The rear wheel of a rubber track turns on a fixed axle, held at both ends in a fork.

Datum: the wheel's middle plane; outboard positive, mm.

- The fork's inner faces are at ±54. Each has a blind seat, 20.04 diameter and 10.5 deep. An M8 screw comes through the inboard seat's floor, which is 9.5 thick.
- Two bearings 20 × 47 × 14 stand from −29 to 19 with a 20 long spacer between them. A loose bush fills −54 to −29.
- The inner rings must be clamped endways.
- A seal for a 26 diameter shaft sits from 21 to 28 and goes on over the axle's inboard end.
- The track pulls the wheel with 1,600 N in its middle plane.
- Mud and water reach the ends.
- 40 a year.

One screw should clamp everything, so the axle clamps with a single shoulder. The M8 pulls the axle inboard, and the shoulder at 19 mm presses bearing, spacer, bearing and bush against the fork.

The outboard part is a 26 mm collar that also serves as the seal's running surface. It starts with a taper from 24.4 mm, which leads the seal's lip on. The rest is 19.99 mm, a sliding fit in bearings and fork seats: the load does not turn relative to the inner rings, so they need no press.

Bending is greatest under the outer bearing. Each fork seat carries 800 N at 47 mm from it: 37,600 / 785 mm³ = 48 MPa. Stainless 303 yields above 200 MPa, resists the water without plating and turns cleanly from bar. But it is too soft for the collar: a seal's lip needs at least 45 HRC under it, and more where grit gets in, while 303 stays below 30 HRC and can't be hardened by heat. Mud would wear a groove under the lip and let water into the bearings. So the axle is stainless 420, hardened to 50–55 HRC once its thread is cut. The collar and the 19.99 mm lengths are ground after hardening, since the heat warps them and they must still slide into the bearings; the centres for this may stay in both ends. The collar is plunge-ground to Ra 0.2–0.8 µm, as a spiral would pump water past the lip. This steel is far stronger than 303 but rusts sooner, so salt water must be rinsed off. The loose bush carries the seal in the hub's inboard end: the same steel, hardness and grinding are asked of its designer.

The axle is 128 mm long, with an M8 thread 13 mm deep in the inboard end, and is passivated after grinding.

CAD program (build123d, mm):

```python
"""Idler axle: stainless 420, hardened to 50-55 HRC, then ground on the collar and the bearings' diameter."""

from build123d import *

PITCH = {3: 0.5, 4: 0.7, 5: 0.8, 6: 1.0, 8: 1.25, 10: 1.5, 12: 1.75}
TAP_DRILL = {3: 2.5, 4: 3.3, 5: 4.2, 6: 5.0, 8: 6.8, 10: 8.5, 12: 10.2}
TAPPED = {"cover": (5, 8.3), "clip": (4, 6.3), "guard": (5, 10), "lid": (4, 8), "bezel": (4, 8.6), "port": (4, 7.5), "mount": (8, 12), "hub": (5, 12),
          "panel": (5, 7.2), "cup": (6, 14.5), "arm": (8, 15), "beam": (6, 14), "clamp": (6, 12), "bridge": (6, 15.5), "axle": (8, 13), "post": (5, 12), "wheel": (6, 9.5)}
TRACK_Y = 277
HULL_W = 350
OUT_Y = HULL_W / 2
ARM_REACH = 176
BAR_T = 20
BEAM_Y = OUT_Y + ARM_REACH
FORK_GAP = 2 * (BEAM_Y - BAR_T - TRACK_Y)
HUB_END = 28
HUB_LIP = (41, 2)
IDLER_BEARING = (20, 47, 14)
AXLE_COLLAR_D = 26
AXLE_SEAT = 10
IDLER_SEAL, LIP_LEAD_IN = (AXLE_COLLAR_D, IDLER_BEARING[1], 7), 0.8  # DIN 3760, one in each end of the hub
IDLER_OUT = HUB_END - IDLER_SEAL[2] - HUB_LIP[1]


def spots(points, z, up=1):
    return [Location(Plane((x, y, z), x_dir=(1, 0, 0), z_dir=(0, 0, up))) for x, y in points]


def core_depth(d, depth):
    """How deep the tap drill goes for a blind thread."""
    return depth + 1.5 * PITCH[d] + 0.1


def drill(places, d, depth):
    with Locations(*places):
        Cylinder(d / 2, depth, align=(Align.CENTER, Align.CENTER, Align.MAX), mode=Mode.SUBTRACT)


def tap(places, d, depth):
    """Blind threads, with the tap drill's run-out under them."""
    drill(places, d, depth)
    drill(places, TAP_DRILL[d], core_depth(d, depth))


def turned(profile):
    """A solid of revolution about Z from (diameter, z) points."""
    with BuildPart() as piece:
        with BuildSketch(Plane.XZ):
            Polygon(*[(d / 2, z) for d, z in profile], align=None)
        revolve(axis=Axis.Z)
    return piece.part


def axle_profile():
    """From the inboard end to the outboard end."""
    d, cheek = IDLER_BEARING[0] - 0.01, FORK_GAP / 2
    end = cheek + AXLE_SEAT
    return [(0, -end), (d - 2, -end), (d, 1 - end), (d, IDLER_OUT), (AXLE_COLLAR_D - 2 * LIP_LEAD_IN, IDLER_OUT), (AXLE_COLLAR_D, IDLER_OUT + 2 * LIP_LEAD_IN),
            (AXLE_COLLAR_D, cheek), (d, cheek), (d, end - 1), (d - 2, end), (0, end)]


with BuildPart() as axle:
    add(turned(axle_profile()))
    tap(spots([(0, 0)], -FORK_GAP / 2 - AXLE_SEAT, -1), *TAPPED["axle"])

result = axle.part
```
